Battery and electronics of a lunar rover live on one plate that keeps them at the same temperature. Two are needed a year.

Datum: the plate's centre, length fore and aft. Four insulating struts, 20 mm across with M5 threads, hold it from below at ±60 mm across and ±160 mm along. On top lies the electronics box, 166 × 352 mm, with a flat floor. Underneath come a heat pipe's flat evaporator, 140 × 230 mm, and the battery. M5 screws at ±60 and ±105 mm clamp all of these together.

An 8.5 W heater unit, 40 mm across, hangs below at 27 mm left and 151 mm forward. Its two M4 screws lie 12 mm either side of its centre and must end flush on top.

By day 21 W pass down through the plate. The whole weighs about 7 kg; launch is 20 g. The surroundings swing from −170 to 120 °C, so bare surfaces should exchange little heat.

This plate has to spread heat and carry 7 kg at 20 g, and a flat aluminium sheet does both. It is 160 × 344 × 5 mm, laser-cut from 5052, a little smaller than the box floor above it.

At launch half of 1.4 kN acts 55 mm from the struts: 38 N m on the 621 mm³ left beside the clamp screws' holes, or 61 MPa against a yield near 195.

The thickness also serves the night. If all 8.5 W of the heater had to flow 150 mm to the middle, the drop would be 8.5 × 0.15 / (138 × 0.0008) = 12 K; in fact much of it leaves on the way.

Eight plain 5.5 mm holes take struts and clamp screws. The heater's two holes are countersunk on top, so the box lies flat. The plate stays unpainted and is polished, because a bright surface exchanges little heat with the hull.

The model, in build123d:

```python
"""Warm plate."""

import math
from collections import namedtuple
from build123d import *

Z = Vector(0, 0, 1)
SIDES = (-1, 1)  # right, left
CLEAR = {3: 3.4, 4: 4.5, 5: 5.5, 6: 6.6, 8: 9}


def sin(degrees):
    return math.sin(math.radians(degrees))


def cos(degrees):
    return math.cos(math.radians(degrees))


def tan(degrees):
    return math.tan(math.radians(degrees))


def polar(radius, degrees):
    return radius * cos(degrees), radius * sin(degrees)


def circle_of(diameter, count, start=0):
    return [polar(diameter / 2, start + 360 * k / count) for k in range(count)]


def corners_of(x, y):
    return [(i * x, j * y) for i in SIDES for j in SIDES]


def mirrored(half):
    """A whole outline from the corners of its half at x >= 0."""
    return [*half, *[(-p[0], *p[1:]) for p in reversed(half) if p[0]]]


def outline(corners):
    """A flat face through corners (x, y) or (x, y, corner radius)."""
    points, runs = [Vector(c[0], c[1]) for c in corners], []
    for k, (corner, here) in enumerate(zip(corners, points)):
        back, on = (points[k - 1] - here).normalized(), (points[(k + 1) % len(points)] - here).normalized()
        radius, half = corner[2] if len(corner) > 2 else 0, back.get_angle(on) / 2
        reach = radius / tan(half)
        runs.append((here + back * reach, here + (back + on).normalized() * (radius / sin(half) - radius) if radius else None, here + on * reach))
    edges = []
    for (start, middle, end), following in zip(runs, runs[1:] + runs[:1]):
        if middle is not None:
            edges.append(Edge.make_three_point_arc(start, middle, end))
        edges.append(Edge.make_line(end, following[0]))
    face = Face(Wire(edges))
    return face if face.normal_at().Z > 0 else -face


def half_section(profile):
    """A turned piece's section from its corners (radius, z)."""
    return Plane.XZ * outline(profile)


Drilled = namedtuple("Drilled", "at along d depth blind reamed tap thread sink", defaults=(False, False, 0, 0, 0))


def drilled(points, z, d, depth, along=-Z, **more):
    """Holes at points (x, y) on the level z, or at points (x, y, z) if z is None."""
    return [Drilled(Vector(*p) if z is None else Vector(*p, z), Vector(along), d, depth, **more) for p in points]


def bores(holes):
    """What the drills, taps and countersinks take away."""
    cutters = []
    for h in holes:
        r, mouth = h.d / 2, (h.tap or h.d) / 2
        profile = [(0, 0), *([(h.sink / 2, 0), (mouth, h.sink / 2 - mouth)] if h.sink else [(mouth, 0)])]
        profile += [(mouth, h.thread), (r, h.thread)] if h.tap and h.blind else []
        profile += [(r, h.depth), (0, h.depth + 0.6 * r)] if h.blind else [(mouth, h.depth), (0, h.depth)]
        cutters.append(Plane(h.at, z_dir=h.along) * Solid.revolve(half_section(profile), 360, Axis.Z))
    return cutters


def make_plate(face, thickness, holes=()):
    with BuildPart() as piece:
        extrude(face, thickness, Z)
        if holes:
            add(bores(holes), mode=Mode.SUBTRACT)
    return piece.part


STRUTS = corners_of(60, 160)


def make_block(length, width, height, holes=()):
    return make_plate(outline([(x, y, 3) for x, y in mirrored([(length / 2, -width / 2), (length / 2, width / 2)])]), height, holes)


BATTERY_BOLTS = corners_of(60, 105)
WARM_PLATE = (160, 344)
WARM_PLATE_T = 5
ISOTOPE_AT = (27, -151)
ISOTOPE_BOLTS = circle_of(24, 2)
ISOTOPE_HOLES = drilled([(ISOTOPE_AT[0] + x, ISOTOPE_AT[1]) for x, _ in ISOTOPE_BOLTS], WARM_PLATE_T, CLEAR[4], WARM_PLATE_T, sink=9.2)

result = make_block(*WARM_PLATE, WARM_PLATE_T, ISOTOPE_HOLES + drilled(STRUTS + BATTERY_BOLTS, WARM_PLATE_T, CLEAR[5], WARM_PLATE_T))
```
